- Ties the two frame tubes of a hand-cranked fruit crusher together and carries one end of its hopper.
- The tubes are mild steel, 30 mm high and 20 mm wide. Their inner faces lie 110 mm each side of the centre line. The part's top is flush with theirs, and nothing may hang below them.
- A hopper foot of 1 mm sheet lies on top. It is held by two M8 screws that stand up from this part, 77 mm each side of the centre line. Their flat heads, 18 mm across and 3.2 mm thick, sit underneath.
- The foot has a lip that hangs down 14 mm outboard of the screw line.
- In a jam, either screw passes 400 N down or 150 N up.
- Splashed with juice and hosed down.
- 6,000 a year.

The load is small, so a stock section will do: a mild steel channel, 25 x 15 x 2 mm, sawn to 220 mm to fit between the tubes. It is welded in and coated with the frame.

The channel lies with its back up and its legs down. The back gives the foot a flat seat, and the open side lets the coating in and the water out. Inside, 21 mm between the legs takes the 18 mm screw heads. Half the width is 12.5 mm, which stays clear of the lip at 14 mm.

Two 9 mm holes, 154 mm apart, take the screws. They are also the weakest place: 400 N at 33 mm from the tube gives 13.2 N·m, and the section there, about 198 mm³, sees 67 MPa. The steel yields at 235 MPa.

The part in FreeCAD (millimetres):

```python
"""Cross member, drawn upside down. The back of the channel lies on z = 0, and its legs point to +z."""

import FreeCAD as App
import Part
from FreeCAD import Vector

RAIL_W = 20
RAIL_Y = 120
CROSS_W, CROSS_H, CROSS_WALL, CROSS_L = 25, 15, 2, 2 * RAIL_Y - RAIL_W  # a channel, open downward once fitted, and coated all over
M8_HOLE = 9
FOOT_BOLT_Y = 77

channel = Part.makeBox(
    CROSS_L, CROSS_W, CROSS_H, Vector(-CROSS_L / 2, -CROSS_W / 2, 0)
).cut(
    Part.makeBox(
        CROSS_L,
        CROSS_W - 2 * CROSS_WALL,
        CROSS_H,
        Vector(-CROSS_L / 2, -CROSS_W / 2 + CROSS_WALL, CROSS_WALL),
    )
)
bolt_holes = [
    Part.makeCylinder(M8_HOLE / 2, CROSS_WALL, Vector(x, 0, 0))
    for x in (-FOOT_BOLT_Y, FOOT_BOLT_Y)
]

result = channel.cut(bolt_holes).removeSplitter()
Part.show(result)
```
